Inside each track loop of a pool robot, the body's side has a deep pocket. It needs a lid, so that leaves and stones carried round by the track can't lodge there.

- Pocket mouth: 64 mm along the robot and 57 mm high, in a flat face.
- Two bosses, 8.4 mm across, stand 12 mm out from that face, level with the pocket's centre and 42 mm ahead of and behind it. They are cored for ST4.2 screws.
- The track's teeth pass 36 mm below the centre. Above, they slope down toward the rear and are 34 mm above the centre at a point 35 mm behind it.
- A cover lies outside; stay within 30 mm of the face.
- Wash and knocks only; no seal needed.
- Pool water and sun. 120,000 a year.

The bosses end 12 mm out, but the pocket has to be closed at the face. A flat plate on the bosses would leave a 12 mm gap all round, so the lid is a shallow tray whose rim comes down to the body.

The tray is 69 × 62 mm outside, just larger than the pocket, so its rim lands on the face around the mouth. That also keeps it 5 mm clear of the track's lower teeth. The front is 2.5 mm thick. The walls thin from 2.5 to 2 mm toward the rim, with 1° of draft on each side, so that the tray leaves a plain two-part mould.

Two ears, 12 mm wide, carry the front face out to the bosses, with 4.7 mm holes for the screws. The whole lid stands 14.5 mm out. ASA suits the sun and needs no paint, and the corners inside the tray have 1.25 mm radii.

The model, in build123d:

```python
"""Side plate. Closes the pocket in the chassis's side."""

import math
from build123d import *

WALL = 2.5
CORNER_R = WALL / 2
CUT = Mode.SUBTRACT
BIG_CLEAR = 4.7
POCKET_W = 64
POCKET_H = 57
PLATE_SCREW = 42
PLATE_AT = 12


def tan(angle):
    return math.tan(math.radians(angle))


def outline(corners, grow=0.0, z=0.0):
    """A closed outline through corners (x, y) or (x, y, radius), grown outward."""
    spots = [Vector(c[0], c[1], z) for c in corners]
    hand = math.copysign(1, sum(a.X * b.Y - a.Y * b.X for a, b in zip(spots, spots[1:] + spots[:1])))
    turns = []
    for k, p in enumerate(spots):
        u, v = (p - spots[k - 1]).normalized(), (spots[(k + 1) % len(spots)] - p).normalized()
        p = p + Vector(u.Y + v.Y, -u.X - v.X) * (hand * grow / (1 + u.dot(v)))
        if len(corners[k]) > 2 and corners[k][2]:
            r = max(corners[k][2] + grow * hand * math.copysign(1, u.cross(v).Z), 0.2)
            half = math.acos(u.dot(v)) / 2
            turns.append((p - u * r * math.tan(half), p + (v - u).normalized() * r * (1 / math.cos(half) - 1), p + v * r * math.tan(half)))
        else:
            turns.append((p,))
    edges = []
    for turn, after, a, b in zip(turns, turns[1:] + turns[:1], spots, spots[1:] + spots[:1]):
        assert (after[0] - turn[-1]).dot(b - a) > 0, f"no room for the radii between {a} and {b}"
        edges += [Edge.make_three_point_arc(*turn)] if len(turn) > 1 else []
        edges.append(Edge.make_line(turn[-1], after[0]))
    return Wire(edges)


def oblong(w, h, r=0, at=(0, 0)):
    return [(at[0] + sx * w / 2, at[1] + sy * h / 2, r) for sx, sy in ((-1, -1), (1, -1), (1, 1), (-1, 1))]


def prism(corners, z0, z1, draft=0.0, grow=0.0, on=Plane.XY):
    """An outline drawn at z0 and run to z1, narrowing by the draft."""
    if not draft:
        return Solid.extrude(on * Face(outline(corners, grow, z0)), on.z_dir * (z1 - z0))
    return Solid.make_loft([on * outline(corners, grow, z0), on * outline(corners, grow - abs(z1 - z0) * tan(draft), z1)], ruled=True)


def creases(shape, way):
    """The sharp edges of a shape: its outside ones for way 1, its inside ones for -1."""
    beside, sharp = {}, ShapeList()
    for face in shape.faces():
        for edge in face.edges():
            other, at = beside.setdefault(edge, face), edge @ 0.5
            if other is not face and way * face.normal_at(at).cross(other.normal_at(at)).dot(edge % 0.5) > 0.35:
                sharp.append(edge)
    return sharp


def inside_corners(shape, where=lambda at: True):
    return creases(shape, -1).filter_by(lambda edge: where(edge @ 0.5))


box = oblong(POCKET_W + 5, POCKET_H + 5, 4)
with BuildPart() as plate:
    add(prism(box, PLATE_AT + WALL, 0, 1))
    add(prism(box, PLATE_AT, -1, -1, -WALL), mode=CUT)
    fillet(inside_corners(plate.part), CORNER_R)
    with BuildSketch(Plane.XY.offset(PLATE_AT)):
        SlotCenterToCenter(2 * PLATE_SCREW, 12)
        with GridLocations(2 * PLATE_SCREW, 0, 2, 1):
            Circle(BIG_CLEAR / 2, mode=CUT)
    extrude(amount=WALL)

result = plate.part
```
